The left of two control panels on a delivery robot's tail is yours; we need 30 a year. It carries a capped network socket (M22 thread, 28 mm flange), a main breaker (42 mm square body with 12 mm corners, 76 x 48 mm flange, M4 screws 59 mm apart) and a battery gauge (52 mm body, 63 mm bezel). At each end of the row stands a rod guard, 8 mm thick, with M4 threads 50 mm apart up the slope.

The datum is the seam between the two panels, at mid-height. The pair measures 612 x 94 mm with a 1.5 mm gap at the seam. Behind yours is a gasketed frame, open from 19 to 289 mm left of the seam and 33 mm up and down. Its M4 threads are at 86 and 218 mm, 40 up and down, and at 11 and 296 mm, at mid-height. Rain runs down the face.

The panel is a flat carrier for bought fittings, so it is 2 mm 5052, laser cut to 305.25 x 94 mm with 3 mm corners, and coated.

All fittings sit in one row at mid-height, inside the frame's opening. From the seam outward: a guard at 24 mm, the gauge at 69, the breaker at 174, the socket at 247 and a guard at 280. That leaves at least 9 mm between neighbours. The gauge's bezel clears the nearest panel screw heads by 8 mm.

The openings follow the bodies: 52.5 mm for the gauge, 22.3 for the socket, and 43 mm square with 12.5 mm corners for the breaker.

The breaker is screwed from the front, and 2 mm of sheet holds too little M4 thread, so two 5.4 mm holes take clinch nuts. The guards are screwed from behind through 4.5 mm holes, so they can't be undone from outside. Six more fix the panel over its gasket.

CAD program (FreeCAD, mm):

```python
"""Service panel."""

import FreeCAD as App
import Part
from FreeCAD import Vector

SIDES = (-1, 1)  # left, right
CLEAR = {3: 3.4, 4: 4.5, 5: 5.5, 6: 6.6, 8: 8.4, 10: 10.5, 12: 12.3}  # clearance holes, by thread
CLINCH_HOLE = {3: 4.2, 4: 5.4, 5: 6.4, 6: 8.7}
SKIN = 2
PANEL_SIZE = (612, 94)
PANEL_GAP = 1.5
PANEL_SCREWS = [(x, v) for x in (-218, -86, 86, 218) for v in (-40, 40)] + [(x, 0) for x in (-296, -11, 11, 296)]
GUARD_X = (-280, -24, 26, 137, 218, 280)
GUARD_SPAN = 50
DATA_AT = (-247, 0)
BREAKER_AT = (-174, 0)
GAUGE_AT = (-69, 0)
BREAKER_BODY = 42
BREAKER_R = 12
BREAKER_SCREW_X = 29.5


def rounded_box(at, w, h, r, z, t):
    box = Part.makeBox(w, h, t, Vector(at[0] - w / 2, at[1] - h / 2, z))
    uprights = [e for e in box.Edges if abs(e.CenterOfMass.z - (z + t / 2)) < 1e-6]
    return box.makeFillet(r, uprights)


def cut_circles(shape, d, *spots):
    return shape.cut([Part.makeCylinder(d / 2, SKIN + 2, Vector(x, y, -SKIN - 1)) for x, y in spots])


GUARD_SCREWS = [(x, s * GUARD_SPAN / 2) for x in GUARD_X for s in SIDES]
BREAKER_SCREWS = [(BREAKER_AT[0] + s * BREAKER_SCREW_X, BREAKER_AT[1]) for s in SIDES]


def panel_half(side):
    w, h = PANEL_SIZE
    half = rounded_box((side * (w + PANEL_GAP) / 4, 0), (w - PANEL_GAP) / 2, h, 3, -SKIN, SKIN)
    return cut_circles(half, CLEAR[4], *[(x, v) for x, v in PANEL_SCREWS + GUARD_SCREWS if x * side > 0])


panel = panel_half(-1)
panel = cut_circles(panel, CLINCH_HOLE[4], *BREAKER_SCREWS)
panel = cut_circles(panel, 22.3, DATA_AT)
panel = cut_circles(panel, 52.5, GAUGE_AT)
panel = panel.cut(rounded_box(BREAKER_AT, BREAKER_BODY + 1, BREAKER_BODY + 1, BREAKER_R + 0.5, -SKIN - 1, SKIN + 2))

result = panel
Part.show(result)
```
